A handling unit is bolted to its machine and must return to the same place after it has been taken off. Two sleeves locate it, each around one of the mounting screws.

- Unit side: seat 9 H7, 2 mm deep, with a 5.5 mm screw hole through its floor.
- Machine side: seat 9 H7, 2.5 mm deep, with an M5 thread in its floor.
- The two faces must close fully on each other.
- The sleeve goes in and out by hand, and an M5 screw passes through it.
- The screws clamp the unit; the sleeves only locate it.
- Indoor use, 600 a year.

The sleeve is 4 mm long: 2 mm fill the unit's seat and 2 mm enter the machine's, where 0.5 mm stays free, so the faces close. Its outside is 8.98 mm, which slips into a 9 H7 seat by hand.

The bore of 6.4 mm clears the M5 screw by 0.7 mm all round, so the screw cannot push the sleeve off centre, and it leaves a wall of 1.29 mm. Both outer edges have a 0.3 mm chamfer to find the seats.

It is turned and drilled from stainless 303 bar, then faced at the other end. The steel needs no coating, which would change the fit.

The model, in FreeCAD:

```python
"""Centring sleeve. Slips into the 9 H7 seats of the unit and of the machine."""

import FreeCAD as App
import Part
from FreeCAD import Vector

LEAD_IN = 0.3
SLIP = 0.04
SLEEVE_D, SLEEVE_DEPTH, SLEEVE_BORE = 9, 2, 6.4  # H7 seat of a 9 mm centring sleeve
bore = SLEEVE_BORE
outside = SLEEVE_D - SLIP / 2
length = 2 * SLEEVE_DEPTH
lead_in = LEAD_IN

ring = Part.makeCylinder(outside / 2, length)
if lead_in:
    ring = ring.makeChamfer(lead_in, [e for e in ring.Edges if isinstance(e.Curve, Part.Circle)])
ring = ring.cut(Part.makeCylinder(bore / 2, length))

result = ring
Part.show(result)
```
